- Two of these close round a heated capillary in a gas flow sensor. They must shield it from draughts and hold both ends of its heated length at one temperature; 6,000 a year.
- Datum: the joint plane between them, at the centre of the base's floor, mm.
- Capillary: 0.7 outside, legs at x ±12, top run at z 23, bends R2.5, all in the joint plane. It mustn't be nipped; epoxy may fill round it.
- Two windings, 0.9 across, cover x ±5.3 on the top run, with foam 14 × 12 × 3 on each side of them.
- A terminal bar, 7.62 × 2.54 × 2.54, sits above the windings with its top at z 36. Wires run down to them.
- Base: slot 31.1 long; M3×8 screws rise through 1.8 of floor at (4, 3) and (−4, −3).
- Base screw heads, 5.5 across, stand at (±12, ±9).
- Dry, 5 to 45 °C.

Even temperature asks for a good conductor, so I mill each half from 6061 aluminium, 31 × 6 × 36 mm. At 6 mm thick it clears the base's screw heads by 0.25 mm.

A rounded pocket, 3 mm deep, holds the foam. On each side of it a 2 mm land reaches the tube through a vee. The two vees measure 0.9 mm across, so the 0.7 mm tube lies free in epoxy, which carries the heat without strain. Beyond the lands, channels 5 mm wide and 1 mm deep clear the bends and legs.

One shape serves both sides. Each half has a counterbored hole at x 11 and a threaded one at x −11, both at z 31. With one half turned round, each screw meets a thread. The thread in the foot lies at (4, 3), which also falls right after the turn. A slot from the pocket to the top takes the terminal bar.

CAD program (CadQuery, mm):

```python
"""Sensor clamp. One of two equal halves; y = 0 is the face that meets the other."""

import math
import cadquery as cq

M3 = (3, 0.5, 2.5)
M3_CLEAR, HEAD_D, HEAD_SUNK = 3.4, 6, 3.2  # hole and counterbore of an M3 cap screw
POINT = 140  # drill point
SCREW_TAP, SCREW_DRILL = 7, 8.5  # blind M3 holes
CLAMP_L, CLAMP_T, CLAMP_H, HEATED_Z = 31, 6, 36, 23
FOAM_L, FOAM_H, FOAM_T, FOAM_R = 14, 12, 3, 2
LAND, CHANNEL_W, CHANNEL_DEEP, CHANNEL_OVER = 2, 5, 1, 2.5  # lands that cool the tube, room for its legs
VEE_W = 0.9  # across the two vees: the tube lies clear, bedded in heat-conducting epoxy
CROSS_X, CROSS_Z, FOOT_X = 11, 31, 4  # screws that join the halves, and each half to the base
PITCH = 2.54
HEADER_PLAY = 0.1
CLAMP_FEET = [(i * FOOT_X, i * CLAMP_T / 2) for i in (1, -1)]


def half_section(points):
    """The face that a turned piece is revolved from: (radius, z) corners."""
    return cq.Workplane("XZ").polyline(points).close()


def cone_of(d):
    return d / 2 / math.tan(math.radians(POINT / 2))


def drilled(*steps):
    """A stepped hole down from z = 0: (diameter, depth) pairs; the last ends in the drill's point."""
    points, top = [(0, 0)], 0
    for d, depth in steps:
        points += [(d / 2, -top), (d / 2, -depth)]
        top = depth
    points.append((0, -top - cone_of(steps[-1][0])))
    return half_section(points).revolve(360, (0, 0, 0), (0, 1, 0))


def tapped(thread, tap=SCREW_TAP, drill=SCREW_DRILL):
    return drilled((thread[0], tap), (thread[2], drill))


CHANNEL_X = FOAM_L / 2 + LAND + CHANNEL_W / 2
HEADER_SLOT = (3 * PITCH + HEADER_PLAY, (PITCH + HEADER_PLAY) / 2)

foam = (
    cq.Workplane("XZ", origin=(0, 0, HEATED_Z))
    .rect(FOAM_L, FOAM_H)
    .extrude(-FOAM_T)
    .edges("|Y")
    .fillet(FOAM_R)
)
channels = (
    cq.Workplane("XZ")
    .rarray(2 * CHANNEL_X, 1, 2, 1)
    .rect(CHANNEL_W, 2 * (HEATED_Z + CHANNEL_OVER))
    .extrude(-CHANNEL_DEEP)
    .edges("|Y")
    .fillet(FOAM_R)
)
header = cq.Workplane("XY", origin=(0, 0, HEATED_Z)).box(
    HEADER_SLOT[0], 2 * HEADER_SLOT[1], CLAMP_H, centered=(True, True, False)
)
# vees for the tube
vees = (
    cq.Workplane("XY")
    .box(2 * CHANNEL_X, VEE_W, VEE_W)
    .rotate((0, 0, 0), (1, 0, 0), 45)
    .translate((0, 0, HEATED_Z))
)
foot = tapped(M3).rotate((0, 0, 0), (1, 0, 0), 180).translate((*CLAMP_FEET[0], 0))

clamp = (
    cq.Workplane("XY")
    .box(CLAMP_L, CLAMP_T, CLAMP_H, centered=(True, False, False))
    .cut(foam)
    .cut(channels)
    .cut(header)
    .cut(vees)
    .faces(">Y")
    .workplane(origin=(CROSS_X, CLAMP_T, CROSS_Z))
    .cboreHole(M3_CLEAR, HEAD_D, HEAD_SUNK)
    .faces(">Y")
    .workplane(origin=(-CROSS_X, CLAMP_T, CROSS_Z))
    .hole(M3[0])
    .cut(foot)
)

result = clamp
```
